A gantry loader's column is pulled over toward the machines by the arms above it, and this strut props it on that side. Measured from the column's axis and the top of its steel foot plate, the column's face is at 80 mm and the plate ends at 440 mm. The strut's outer face meets the plate at 408 mm and the column 900 mm up, so it leans 20 degrees. A 10 mm rib in the same plane fills the corner to 150 mm out from the face and 430 mm up. With both arms over one column the moment is about 2.4 kN m. The hall is damp with coolant, and 90 struts are needed a year.

The moment acts on a lever of about 338 mm, so the strut carries some 7 kN in compression. The awkward thing is the top joint: a tube would have to be sawn 70 degrees off square, beyond the swing of ordinary mitre saws. I fold a channel from 5 mm S235 instead, 90 wide and 90 deep, and laser cut both mitres in the flat blank.

The open side faces the column and clears the rib. Each flange meets the column along 234 mm and the foot plate along 85 mm, which gives long fillet welds. The web ends are cut square and stop short of both faces, so the flanges make the joint. The full section is about 1,270 mm², so 7 kN is under 6 MPa there.

CAD program (build123d, mm):

```python
"""Front strut, drawn lying along X with its open side up and its column end at +X.

The origin is midway across its width, where the line of its outer face meets the top of the foot plate, 408 mm from the column's axis.
"""

import math
from functools import cache
from build123d import *

def row(count, pitch, middle=0):
    return [middle + (k - (count - 1) / 2) * pitch for k in range(count)]


def tan(degrees):
    return math.tan(math.radians(degrees))


SHEET, BEND_R = 2, 2
BASE_T = 20
FOOT_Z = 2 * BASE_T
STRUT_W, STRUT_D, STRUT_T, STRUT_TOP_Z = 90, 90, 5, 940
FRONT_LEAN = 20


def outline(points, radius=0, sharp=()):
    """A polygon with its corners rounded, but for those numbered in `sharp`; a point may bring its own radius."""
    with BuildSketch() as sketch:
        Polygon(*[p[:2] for p in points], align=None)
        for k, p in enumerate(points):
            if (r := p[2] if len(p) > 2 else radius) and k not in sharp:
                fillet(sketch.vertices().sort_by_distance(Vector(p[:2]))[0], r)
    return sketch.sketch


def prism(plane, sketch, span, mode=Mode.ADD):
    """Extrudes a sketch on one of the three main planes between two coordinates."""
    way = Vector([abs(v) for v in plane.z_dir])
    extrude(Pos(way * min(span)) * (plane * sketch), abs(span[1] - span[0]), dir=way, mode=mode)


def folded(plane, path, span, t=SHEET, r=BEND_R):
    """Bent sheet whose outside follows the path counter-clockwise; a corner may bring its own inside radius."""
    points = [Vector(p[:2]) for p in path]
    normals = [Vector(0, 0, 1).cross(b - a).normalized() for a, b in zip(points, points[1:])]
    inner = [p + (m + n) * (t / (1 + m.dot(n))) for p, m, n in zip(points, normals[:1] + normals, normals + normals[-1:])]
    radii = [0] + [p[2] if len(p) > 2 else r for p in path[1:-1]] + [0]
    ring = [(p.X, p.Y, q and q + t) for p, q in zip(points, radii)] + [(p.X, p.Y, q) for p, q in zip(inner, radii)][::-1]
    prism(plane, outline(ring), span)


def strut_length(lean):
    return (STRUT_TOP_Z - FOOT_Z) / math.cos(math.radians(lean))


@cache
def make_strut(lean):
    # A folded channel, open toward the column, since a tube can't be sawn this steeply
    length, fold = strut_length(lean), 2 * STRUT_T
    ends = lambda depth: (depth * tan(lean), length - depth / tan(lean))
    with BuildPart() as strut:
        folded(Plane.YZ, [(-STRUT_W / 2, STRUT_D), (-STRUT_W / 2, 0), (STRUT_W / 2, 0), (STRUT_W / 2, STRUT_D)], ends(fold), STRUT_T, STRUT_T)
        (a, b), (c, d) = ends(fold), ends(STRUT_D)
        for mitre in ([(a, fold), (c, STRUT_D), (a, STRUT_D)], [(b, fold), (b, STRUT_D), (d, STRUT_D)]):
            prism(Plane.XZ, outline(mitre), row(2, STRUT_W), Mode.SUBTRACT)
    return strut.part


result = make_strut(FRONT_LEAN)
```
